Design the rail that joins a side table's two front legs and carries the front edge of a hanging cloth magazine sling.

Datum: middle of the rail's length, in the legs' middle plane, at the table surface. The rail's top is flush with that surface.

- Leg faces: 212.5 mm to each side. Their mortises are 8 x 28 mm with round ends, 24 mm deep, centred 24 mm down and 5 mm outboard.
- A side rail's tenon enters each leg at right angles. The two share the space up to the 45° diagonal through the leg's centre, 227.5 mm out.
- Three cloth loops pass through the rail from inside, 18 mm down, at 0 and ±162.5 mm. Each is 50 mm wide and 4 mm thick pressed flat. Outside, a loose peg, 10 mm thick and 65 mm long, lies level in each loop and must not be drawn through.

Loads: 50 N in all on the loops, and 41 Nm on either joint from a knock at a foot. It shows in a living room with dark 1960s furniture. 200 a year.

The rail has to let three soft loops through and stop three pegs. A 55 x 5 mm slot does both: it clears the flat loop by 1 mm in height, while the peg is 5 mm thicker and 10 mm longer than the slot. The mouths are rounded to 2 mm on both faces, since the cloth bends over them under load.

The section is 24 x 40 mm, in oiled solid rosewood for its colour. The slots leave 15.5 mm of wood above and 19.5 mm below. With all 50 N at mid-span the moment is 5.3 Nm, and the stress is about 1 MPa.

The tenons work harder. At 7.9 x 27.9 mm their section modulus is about 860 mm³, so 41 Nm makes some 47 MPa, against roughly 115 for this wood. Mitred tips let them reach 23.5 mm on the outer cheek, and stop just short of the diagonal so that the shoulders close.

The rail is sawn from planed stock and tenoned. A stock 5 mm cutter routes each slot half way from either face.

The model, in OpenSCAD:

```openscad
// Front rail.

$fn = 96;

WIDTH = 485;
LEG = 30;
RAIL_T = 24;
RAIL_H = 40;
RAIL_R = 1;
CORNER = (WIDTH - LEG) / 2;  // middle of the table to the middle of a leg or rail
SHOULDER = CORNER - LEG / 2;
MORTISE_W = 8;
MORTISE_H = 28;
MORTISE_DROP = 24;  // top of the frame to the middle of the mortise
OUTBOARD = 5;  // the joint lies this far outside the middle of leg and rail, which lengthens the tenon
GLUE_PLAY = 0.1;
MITRE_GAP = 0.5;
TENON_W = MORTISE_W - GLUE_PLAY;
TENON_H = MORTISE_H - GLUE_PLAY;
TENON_END = CORNER - MITRE_GAP;  // where the mitre crosses the rail's centre line
LOOP_PITCH = 162.5;
LOOPS = [-LOOP_PITCH, 0, LOOP_PITCH];
SLOT_DROP = 18;
SLOT_L = 55;  // slot with rounded mouths
SLOT_H = 5;
SLOT_R = 2;
eps = 0.01;

module bar() {
    rotate([90, 0, 90])
        linear_extrude(height = 2 * SHOULDER, center = true)
            translate([0, -RAIL_H / 2])
                offset(r = RAIL_R) offset(delta = -RAIL_R)
                    square([RAIL_T, RAIL_H], center = true);
}

// plan of the mitred ends
module mitres() {
    translate([0, 0, -RAIL_H])
        linear_extrude(height = RAIL_H)
            polygon([
                [-TENON_END - RAIL_T, -RAIL_T],
                [TENON_END + RAIL_T, -RAIL_T],
                [TENON_END - RAIL_T, RAIL_T],
                [-TENON_END + RAIL_T, RAIL_T],
            ]);
}

module tenons() {
    intersection() {
        rotate([90, 0, 90])
            linear_extrude(height = WIDTH, center = true)
                translate([-OUTBOARD, -MORTISE_DROP])
                    hull()
                        for (side = [-1, 1])
                            translate([0, side * (TENON_H - TENON_W) / 2])
                                circle(d = TENON_W);
        mitres();
    }
}

// Lies along x under its origin; the inner face is +y.
module rail() {
    union() {
        bar();
        tenons();
    }
}

// half section of a slot through the rail, flared at both mouths
module slot_profile() {
    edge = SLOT_H / 2 + SLOT_R;
    face = RAIL_T / 2;
    step = 360 / $fn;
    polygon(concat(
        [[0, -face - eps], [edge, -face - eps]],
        [for (a = [270 : -step : 180])
            [edge + SLOT_R * cos(a), -face + SLOT_R + SLOT_R * sin(a)]],
        [for (a = [180 : -step : 90])
            [edge + SLOT_R * cos(a), face - SLOT_R + SLOT_R * sin(a)]],
        [[edge, face + eps], [0, face + eps]]
    ));
}

module slot() {
    straight = SLOT_L - SLOT_H;
    rotate([90, 0, 0]) {
        rotate([90, 0, 90])
            linear_extrude(height = straight, center = true) {
                slot_profile();
                mirror([1, 0]) slot_profile();
            }
        for (side = [-1, 1])
            translate([side * straight / 2, 0, 0])
                rotate_extrude() slot_profile();
    }
}

module front() {
    difference() {
        rail();
        for (x = LOOPS)
            translate([x, 0, -SLOT_DROP]) slot();
    }
}

front();
```
